Opening a breaker truck's crank shutter turns this bar by 60°, and it may turn back only at the two ends of a 610 mm journey. Distances are from the shutter's rear face. The shutter, 4 mm thick, and a stop dog, 8 mm thick with its front face at 801.5 mm, sit on the bar's ends on D-shaped holes, 10.2 mm across with the flat 4.1 mm from the axis, under M10 nuts 8.4 mm high. A 12 mm round hole guides the bar from 4.5 to 65.5 mm. A 4 mm gate plate with a 12.6 mm slot, set at the turned angle, travels along it from 186.5 to 796.5 mm (front face). A lever with a 12.3 mm square hole slides ahead of the gate. The hand gives up to 5.4 Nm. Yearly: 600.

The gate's slot can do the locking if the bar is square where it must not turn and round where it may. I start from 12 mm bright square C45 and turn it down to 11.9 mm round where the bar has to turn.

There are three such places: the front guide; a 6 mm neck from 185.5 to 191.5 mm, which clears the gate by 1 mm on each side at the start; and the same length from 795.5 mm for the other end. Between them the square stays in the slot.

The ends are 10 mm with a flat 4 mm from the axis, so shutter and dog cannot slip round. They are 15 and 29 mm long, enough for plate and nut.

At 5.4 Nm over 800 mm the square twists by about 1°, so the far gate position still holds the shutter. Zinc plating finishes it.

CAD program (build123d, mm):

```python
"""Interlock bar, along z; the shutter's rear face, from which the brief measures, is at z = -290.5."""

import math
from build123d import *

def polar(centre, radius, angle):
    return (centre[0] + radius * math.cos(math.radians(angle)), centre[1] + radius * math.sin(math.radians(angle)))


def heading(a, b):
    return math.degrees(math.atan2(b[1] - a[1], b[0] - a[0]))


def about(middle, size):
    return (middle - size / 2, middle + size / 2)


UNDERCUT = (3, 0.65, 1.8, 0.6)  # at a ground shoulder: width, depth, ramp, radius
SHEET = 4
TRAVEL = 610
BEAM_X = -290
RECESS_X = -225
LOCK_BAR = 12
DOG_X = 511
LOCK_END = 540
GATE_X = DOG_X - 1 - TRAVEL - SHEET
LOCK_SQUARES = [(RECESS_X + 0.2, GATE_X - 1), (GATE_X + SHEET + 1, GATE_X + TRAVEL - 1)]  # round where the gate stands at test and at service
SHUTTER_X = BEAM_X - 0.5
LOCK_START, LOCK_FLAT = SHUTTER_X - 15, 4


def across(x=0):
    """Sketch plane with (y, z)."""
    return Plane.YZ.offset(x)


def level(z=0):
    return Plane.XY.offset(z)


def deflection(a, b, c):
    return (heading(b, c) - heading(a, b) + 180) % 360 - 180


def outline(corners, plane=Plane.XY):
    """A closed outline through corners (u, v) or (u, v, radius)."""
    ends = []
    for a, b, c in zip([corners[-1], *corners], corners, [*corners[1:], corners[0]]):
        radius, turn = (b[2] if len(b) > 2 else 0), deflection(a, b, c)
        back = radius * math.tan(math.radians(abs(turn) / 2))
        ends.append((polar(b, back, heading(b, a)), polar(b, back, heading(b, c)), -math.copysign(radius, turn)))
    with BuildSketch(plane) as sketch:
        with BuildLine():
            for (start, end, radius), following in zip(ends, [*ends[1:], ends[0]]):
                if radius:
                    RadiusArc(start, end, radius)
                if math.dist(end, following[0]) > 1e-6:
                    Line(end, following[0])
        make_face()
    return sketch.sketch


def rect(u, v, plane=Plane.XY, radius=0):
    return outline([(u[0], v[0], radius), (u[1], v[0], radius), (u[1], v[1], radius), (u[0], v[1], radius)], plane)


def stepped(start, *steps, bore=0, edge=0, mouth=0, ground=None, plane=Plane.XZ):
    """Half section of a turned piece from z = start through steps (diameter, up to z).

    edge chamfers both ends, mouth both ends of the bore; the diameter ground has an undercut at each of its shoulders.
    """
    def corners(d, z, beside, way):
        wide, deep, ramp, radius = UNDERCUT
        return [(d / 2 - deep, z, radius), (d / 2 - deep, z + way * (wide - ramp)), (d / 2, z + way * wide)][::way] if d == ground and beside > d else [(d / 2, z)]

    points, z, r, sizes = [], start, bore / 2, [0, *[d for d, _ in steps], 0]
    for (d, to), before, after in zip(steps, sizes, sizes[2:]):
        points, z = [*points, *corners(d, z, before, 1), *corners(d, to, after, -1)], to
    if edge:
        (r0, _), (r1, _) = points[0], points[-1]
        points = [(r0 - edge, start), (r0, start + edge), *points[1:-1], (r1, z - edge), (r1 - edge, z)]
    return outline([(r + mouth, start), *points, (r + mouth, z), *([(r, z - mouth), (r, start + mouth)] if mouth else [])], plane)


def cut(sketch, depth=None):
    """Cuts right through, or to a depth along the sketch's normal."""
    extrude(sketch, amount=depth or 2000, both=depth is None, mode=Mode.SUBTRACT)


with BuildPart() as part:
    revolve(stepped(LOCK_START, (10, SHUTTER_X), (LOCK_BAR - 0.1, DOG_X), (10, LOCK_END), edge=1))
    for start, end in LOCK_SQUARES:
        extrude(rect(about(0, LOCK_BAR), about(0, LOCK_BAR), level(start)), end - start)
    for flat in ((LOCK_START, SHUTTER_X), (DOG_X, LOCK_END)):
        cut(rect((LOCK_FLAT, LOCK_BAR), flat, across()))

result = part.part
```
